- Closes the underside of a robot's base, to keep fingers and tools away from a motor and 200 V wiring.
- Datum: the robot's waist axis, x ahead, heights from the bench.
- The opening is an arc of R67.5 about the axis, with tangents to a tail at x = −129.5, half width 51.5, corners R4.
- Four bosses with M3 threads face down at height 20.5 mm: (−108, ±48) and (34, ±50).
- The motor's end is at height 24 mm. A push of 50 N from below must not reach it.
- No gap may pass a 2.5 mm probe.
- Dry indoor air; taken off by dealers for service.
- 800 a year.

A flat closure with four holes needs no forming, so it is laser-cut from 2.5 mm DC01 sheet and zinc plated against rust.

The outline follows the opening with about 1 mm of play all round. That is enough for a cast wall and well below the 2.5 mm probe.

The motor's end is 3.5 mm above the plate. As a strip 142 mm long and 100 mm wide, the plate sags 50 × 142³ / (48 × 210,000 × 130) = 0.11 mm under 50 N, so it needs no bent edge or rib.

The holes are 3.4 mm for M3 screws. The plate is symmetrical about its long axis, so either face can go up.

The model, in FreeCAD:

```python
"""Bottom plate. The waist axis is at x = y = 0; z = 0 is the plate's underside, 18 mm above the bench."""

import math

import FreeCAD as App
import Part
from FreeCAD import Vector


def polar(radius, angle, centre=(0, 0)):
    return Vector(centre[0] + radius * math.cos(math.radians(angle)), centre[1] + radius * math.sin(math.radians(angle)), 0)


def pairs_v(*points):
    return [(u, side * v) for u, v in points for side in (-1, 1)]


CLEAR = {3: 3.4, 4: 4.5, 5: 5.5, 8: 9}
BASE_R = 76
TAIL = -138
TAIL_HALF = 60
TAIL_CORNER = 10
BASE_WALL = 8
BOTTOM_SCREWS, BOTTOM_T = pairs_v((-108, 48), (34, 50)), 2.5


def hull(*circles):
    """The outline drawn taut round circles (u, v, radius), listed anticlockwise."""
    legs = list(zip(circles, circles[1:] + circles[:1]))
    normals = [math.degrees(math.atan2(b[1] - a[1], b[0] - a[0]) + math.asin((a[2] - b[2]) / math.dist(a[:2], b[:2]))) - 90
               for a, b in legs]
    edges = []
    for k, (a, b) in enumerate(legs):
        start, sweep = normals[k - 1], (normals[k] - normals[k - 1]) % 360
        edges.append(Part.Arc(*[polar(a[2], start + sweep * share, a) for share in (0, 0.5, 1)]).toShape())
        edges.append(Part.LineSegment(polar(a[2], normals[k], a), polar(b[2], normals[k], b)).toShape())
    return Part.Face(Part.Wire(edges))


def base_plan(inset=0):
    corner = max(TAIL_CORNER - inset, 4)
    x, y = TAIL + inset + corner, TAIL_HALF - inset - corner
    return hull((0, 0, BASE_R - inset), (x, y, corner), (x, -y, corner))


blank = base_plan(BASE_WALL + 1.5).extrude(Vector(0, 0, BOTTOM_T))
holes = [Part.makeCylinder(CLEAR[3] / 2, BOTTOM_T + 2, Vector(x, y, -1)) for x, y in BOTTOM_SCREWS]

result = blank.cut(holes)
Part.show(result)
```
